- The piece closes a robot's right thigh on the inner side and carries the inner ends of two shafts.
- Origin: the knee drive's axis, on the plane where the thigh's halves meet. x forward, y up, depths inward.
- At the origin: needle bearing 16 mm outside, 10 long, for the drive crank's pin; up to 3.9 kN.
- At y = −136: the knee's needle bearing, 26 outside, 10 long; up to 4.3 kN. Side loads on the shin try to spread the fork here.
- Other half: M8 threads at y = 88 (x = 0, ±32) behind a 24 mm thick tenon, M4 at radius 81 (45° and 135°), M5 in a post at (6.5, −65) that ends 15 mm beyond the plane. Two 4 mm dowels stand 4 mm proud of it, at radius 81 (−14°) and at (−46, 79).
- Folded shin: calf of 68 mm radius centred on (−67, −80), with a crank hub of 26 mm radius standing out inward.
- Shin at the knee: 44 mm thick, with a 1 mm thrust washer, 36 outside, against this piece. When the leg is 1° past straight, the shin's shoulder, 24 mm above the knee, lands on a 2 mm rubber pad under a rib of this piece, 27 to 39 mm forward.
- Two a year. Depth limit 40 mm, since the legs pass each other.

Spreading at the knee settles this shape. The tub, milled from 7075, is 33 mm deep with a 4 mm floor, which is enough higher up. From the knee to 82 mm above it the floor thickens to 9 mm, about (9/4)³ = 11 times as stiff in bending.

An M5 screw at (6.5, −65) then ties both halves 71 mm above the knee. Its post grows from the end of a curved wall, 5 mm thick, that follows the folded calf about 4 mm away. The wall and post reach 15 mm past the parting plane to meet the other half's post.

Behind that wall the floor is cut away with a 30 mm radius, so the crank hub passes with 4 mm to spare. Bosses give both needle bearings their full length, and their seats are bored in one set-up. Screw heads are sunk below the inner face, so nothing catches the other leg.

The part in CadQuery (millimetres):

```python
"""Right inner thigh. Built with z inward and mirrored at the end: in the finished part z points outward, so depths are negative."""

import math
import cadquery as cq

YAW_FACE = 92
THIGH = 425
KNEE_LINK = 136
CALF_UPPER = 87
RANGE = {"waist": (-47, 47), "hip pitch": (-32, 122), "hip roll": (-22, 42), "hip yaw": (-47, 47),
         "knee": (-1, 130), "ankle pitch": (-50, 40), "ankle roll": (-30, 30)}
LEAD_IN = 0.4
PRESS = 0.03
DOWEL_FREE = 0.02
CLEAR = {3: 3.4, 4: 4.5, 5: 5.5, 6: 6.6, 8: 9}
COUNTERBORE = {3: 6.5, 4: 8.25, 5: 9.5, 6: 11, 8: 14}


def polar(radius, angle, centre=(0, 0)):
    return (centre[0] + radius * math.cos(math.radians(angle)), centre[1] + radius * math.sin(math.radians(angle)))


def both(x, y):
    return [(x, y), (-x, y)]


LARGE_CUP = 26
SMALL_CUP = 16
LARGE_CUP_SEAT = LARGE_CUP - 2 * PRESS
SMALL_CUP_SEAT = SMALL_CUP - PRESS
Z_DRUM_END = -87
LID_T = 11
Z_LID = Z_DRUM_END - LID_T
THIGH_R, THIGH_WALL, KNEE_R = 90, 5, 30
THIGH_TOP = THIGH - KNEE_LINK - YAW_FACE + Z_LID
KNEE_AT = (0, -KNEE_LINK)
THIGH_OUTLINE = [(*KNEE_AT, KNEE_R), (0, 0, THIGH_R), (79.5, 92, -30), (46, THIGH_TOP - 3, 3), (-46, THIGH_TOP - 3, 3), (-79.5, 92, -30), (0, 0, THIGH_R)]
THIGH_IN = 33
THIGH_ROOM = 29
CALF_NEST = 32  # from the drive's axis to the curved wall's face; the folded calf stays 4 mm beyond it
FOLDED_CALF = polar(CALF_UPPER, -90 - RANGE["knee"][1], KNEE_AT)
NEST_ANGLE, SCOOP_HEIGHT = math.degrees(math.atan2(FOLDED_CALF[1], FOLDED_CALF[0])) % 360, 15
TENON = (84, 20, 24)
TENON_SEAT = 18
TENON_BOLTS = both(32, THIGH_TOP - 11) + [(0, THIGH_TOP - 11)]
THIGH_SCREWS = [polar(81, 45), polar(81, 135)]
THIGH_DOWELS = [polar(81, -14), (-46, 79)]
THIGH_SLOTS = (36, 50, 64)
KNEE_CHEEK, KNEE_CHEEK_TOP = 24, -54  # the thick floor begins at this depth (9 mm thick), and reaches up to this y
THIGH_POST, THIGH_POST_D, THIGH_POST_SEAT = [(6.5, -65)], 10, 27  # a screw through the scoop's end ties the halves together above the knee
FORK_OUT = 15
KNEE_SHAFT, KNEE_BOSS = 20, 23.05
THRUST_WASHER = (KNEE_SHAFT + 0.3, 36, 1)  # bore, outside, thickness
SHOULDER, KNEE_STOP, BUFFER_T = 24, (27, 39), 2  # the shin's shoulders land on padded ribs of the thigh


def outline(circles, grow=0):
    """Arcs round the circles, joined by their common tangents."""
    circles = [(x, y, r + grow) for x, y, r in circles]
    pairs = list(zip(circles, circles[1:] + circles[:1]))
    normals = [math.degrees(math.atan2(by - ay, bx - ax) - math.acos((ra - rb) / math.hypot(bx - ax, by - ay)))
               for (ax, ay, ra), (bx, by, rb) in pairs]
    x, y, r = circles[0]
    path = cq.Workplane().moveTo(*polar(r, normals[-1], (x, y)))
    for k, ((ax, ay, ra), (bx, by, rb)) in enumerate(pairs):
        sweep_angle = (normals[k] - normals[k - 1]) % 360 - 360 * (ra < 0)
        path = path.threePointArc(polar(ra, normals[k - 1] + sweep_angle / 2, (ax, ay)), polar(ra, normals[k], (ax, ay)))
        path = path.lineTo(*polar(rb, normals[k], (bx, by)))
    return path.close()


def discs(d, points, start, end):
    return cq.Workplane(origin=(0, 0, start)).pushPoints(points).circle(d / 2).extrude(end - start)


def box(x0, x1, y0, y1, start, end):
    return cq.Workplane(origin=(x0, y0, start)).box(x1 - x0, y1 - y0, end - start, centered=False)


def nest_box(*sizes):
    """A box whose x points from the drive's axis to the folded calf."""
    return box(*sizes).rotate((0, 0, 0), (0, 0, 1), NEST_ANGLE)


def rounded(prism, radius, where=lambda v: True):
    """The outline of a prism's base, with its sharp corners rounded."""
    face = cq.Face.makeFromWires(prism.faces("<Z").val().outerWire())

    def sharp(vertex):
        a, b = [e.tangentAt(t) for e in face.Edges() for t in (0, 1) if (e.positionAt(t) - vertex.Center()).Length < 1e-4]
        return abs(a.dot(b)) < 0.999

    corners = [v for v in face.Vertices() if sharp(v) and where(v)]
    return cq.Workplane().newObject([face.fillet2D(radius, corners).outerWire()]).toPending()


def cup_seat(d, height, centre):
    """A bore with a lead-in at its top."""
    profile = [(0, 0), (d / 2, 0), (d / 2, height - LEAD_IN), (d / 2 + LEAD_IN, height), (0, height)]
    return cq.Workplane("XZ").polyline(profile).close().revolve(360, (0, 0, 0), (0, 1, 0)).translate((*centre, 0))


def counterbored(body, points, m, sink):
    top = cq.Workplane(origin=(0, 0, THIGH_IN))
    return body.copyWorkplane(top).pushPoints(points).cboreHole(CLEAR[m], COUNTERBORE[m], sink)


def thigh_half(height):
    """A tub whose rear is scooped out for the folded calf, and whose front is open for the knee link."""
    room = (
        outline([(*KNEE_AT, KNEE_R), (0, 0, THIGH_R)], -THIGH_WALL).extrude(THIGH_ROOM)
        .cut(box(-THIGH_R, THIGH_R, 75, THIGH_TOP, 0, THIGH_ROOM))
        .cut(nest_box(CALF_NEST - THIGH_WALL, 200, -100, -42, 0, THIGH_ROOM))
        .cut(discs(22, [polar(THIGH_R - THIGH_WALL + 1, angle) for angle in (45, 135, -14)], 0, THIGH_ROOM))
    )
    room = rounded(room, 5.5, lambda v: v.Y > -40 and math.hypot(v.X, v.Y) > 60).extrude(THIGH_ROOM)
    tenon = box(-TENON[0] / 2 - 0.1, TENON[0] / 2 + 0.1, THIGH_TOP - TENON[1] - 0.3, THIGH_TOP + 10, 0, TENON[2] / 2)
    knee_stop = (
        box(*KNEE_STOP, SHOULDER + BUFFER_T, 56, FORK_OUT + 0.5, THIGH_ROOM)
        .rotate((0, 0, 0), (0, 0, 1), -RANGE["knee"][0])
        .translate((*KNEE_AT, 0))
    )
    half = (
        outline(THIGH_OUTLINE).extrude(height)
        .cut(room)
        .cut(nest_box(CALF_NEST, 200, -120, 120, 0, THIGH_ROOM))
        .cut(box(-THIGH_R, THIGH_R, -200, -42, 0, THIGH_ROOM))
        .cut(tenon.edges("|Z").fillet(5.5))
        .union(discs(38, [KNEE_AT], KNEE_BOSS, height))
        .union(knee_stop)
        .cut(cup_seat(LARGE_CUP_SEAT, height, KNEE_AT))
    )
    for y in THIGH_SLOTS:
        end = min(-59, 9 - math.sqrt(THIGH_R ** 2 - y ** 2))
        half = half.cut(cq.Workplane("YZ", origin=(-THIGH_R, 0, 0)).center(y, 4).slot2D(18 + 6.5, 6.5, 90).extrude(end + THIGH_R))
    return half


def make_scoop():
    """The curved wall round the folded calf, with a post for the screw."""
    radius, w = math.hypot(*FOLDED_CALF) - CALF_NEST + THIGH_WALL / 2, THIGH_WALL / 2
    first, last = 5, NEST_ANGLE - 180
    middle = (first + last) / 2

    def bend(r, angle):
        return polar(r, angle, FOLDED_CALF)

    def tail(r, length=32):
        return polar(length, NEST_ANGLE - 90, bend(r, last))

    wall = (
        cq.Workplane()
        .moveTo(*bend(radius + w, first))
        .threePointArc(bend(radius + w, middle), bend(radius + w, last))
        .lineTo(*tail(radius + w))
        .threePointArc(tail(radius, 32 + w), tail(radius - w))
        .lineTo(*bend(radius - w, last))
        .threePointArc(bend(radius - w, middle), bend(radius - w, first))
        .threePointArc(polar(w, first - 90, bend(radius, first)), bend(radius + w, first))
        .close()
        .extrude(SCOOP_HEIGHT + THIGH_ROOM)
    )
    post = discs(THIGH_POST_D, THIGH_POST, 0, SCOOP_HEIGHT + THIGH_ROOM)
    return rounded(wall.union(post), 5.5).extrude(SCOOP_HEIGHT + THIGH_ROOM)


def make_right_inner_thigh():
    scoop = make_scoop()
    cheek = (
        outline(THIGH_OUTLINE).extrude(SCOOP_HEIGHT + THIGH_ROOM)
        .intersect(box(-THIGH_R, THIGH_R, -200, KNEE_CHEEK_TOP, 0, SCOOP_HEIGHT + THIGH_ROOM))
        .union(scoop)
    )
    cheek = (
        rounded(cheek, 5.5, lambda v: abs(v.X) < KNEE_R)
        .extrude(THIGH_ROOM - KNEE_CHEEK)
        .cut(discs(THRUST_WASHER[1], [KNEE_AT], 0, THIGH_ROOM - KNEE_CHEEK))
        .translate((0, 0, KNEE_CHEEK))
    )
    half = thigh_half(THIGH_IN).union(cheek)
    half = counterbored(half, TENON_BOLTS, 8, THIGH_IN - TENON_SEAT)
    half = counterbored(half, THIGH_SCREWS, 4, THIGH_IN - 8)
    half = (
        half.cut(discs(4 + DOWEL_FREE, THIGH_DOWELS, 0, 4.5))
        .union(discs(30, [(0, 0)], KNEE_BOSS, THIGH_IN))
        .cut(cup_seat(SMALL_CUP_SEAT, THIGH_IN, (0, 0)))
        .cut(outline([(*FOLDED_CALF, 30), (-130, -62, 30), (-62, -150, 30)]).extrude(THIGH_IN))  # clears the ankle crank
        .union(scoop.translate((0, 0, -SCOOP_HEIGHT)))
        .union(nest_box(CALF_NEST - THIGH_WALL, CALF_NEST, -43, -31, 0, THIGH_ROOM))
    )
    half = counterbored(half, THIGH_POST, 5, THIGH_IN - THIGH_POST_SEAT)
    return half.mirror("XY")


result = make_right_inner_thigh()
```
